Heat from an M.2 drive, 3.3 W, has to cross to a flat metal plate above it. Design what fills the gap.

Lengths run from the drive's socket seat and heights from the circuit board's face, in mm. The plate is at 4.7 and covers the drive as far as 101. Three flash chips, 14 long and 18 wide, are centred at 32.5, 49.5 and 66.5, with tops at 3.65. A 12 x 12 controller at 15.5 has its top at 3.3. The socket ends at 3.8. A screw head 5.0 across, top at 3.3, sits at 80 on an 80 mm drive; 110 mm drives are also used. A second drive lies alongside at 22.5 pitch. Under a single-sided drive a foam cushion, 12 x 16 and centred at 30, pushes up with about 5.8 N. A double-sided drive has no cushion; its lower parts, 1.35 deep, reach down to 0.15.

The plate rests on its own stops. Press on the drive with less than 10 N. The user fits and removes the part. Quantity: 40,000 a year.

With the plate on fixed stops, the gap is set and the material must be soft enough to suit it. I choose a filled silicone gap pad, 1.5 thick, with 3 W/mK and a modulus of about 0.03 MPa.

Over the flash the gap is 1.05, so the pad is squeezed by up to 30%. On 756 mm² of chips that presses with 0.03 x 0.30 x 756 = 6.8 N. The cushion's 5.8 N from below bears most of this; without it the drive's thin board would sag away from the pad. A double-sided drive can sag only 0.15 before its lower parts rest on the circuit board, so its flash keeps at least 0.30 of the 0.45 squeeze. The conduction drop is 3.3 x 0.00105 / (3 x 0.000756) = 1.5 K, or 1.7 K with that sag. Over the lower controller only 0.1 of squeeze remains, so contact there is light and needs a test, above all under a double-sided drive, whose sag could take up all of it.

One strip, 93 x 20, serves both drive lengths. Laid from 6 to 99, it clears the socket and stays under the plate. A 6.0 hole, 74 from its start, keeps it off the screw head of an 80 mm drive. It is die-cut, with 1.0 corner radii, and its own tack holds it to the plate.

The part in CadQuery (millimetres):

```python
"""Thermal pad.

x = 0 is the pad's start, 6 from the drive's socket seat; z = 0 is its face toward the drive.
FAR_NUT_X, SEAT_X, RISER_X and PAD_X are places along the circuit board, from its end.
"""

import cadquery as cq

FAR_NUT_X = 143.7
DRIVE_L = 80.0
SEAT_X = FAR_NUT_X - 110.0
RISER_X = SEAT_X + DRIVE_L
PAD_X, PAD_L, PAD_W, PAD_T, PAD_HOLE, PAD_R = SEAT_X + 6, 93.0, 20.0, 1.5, 6.0, 1.0

pad = (
    cq.Workplane("XY")
    .box(PAD_L, PAD_W, PAD_T, centered=(False, True, False))
    .edges("|Z")
    .fillet(PAD_R)
    .faces(">Z")
    .workplane(origin=(RISER_X - PAD_X, 0, 0))
    .hole(PAD_HOLE)
)

result = pad
```
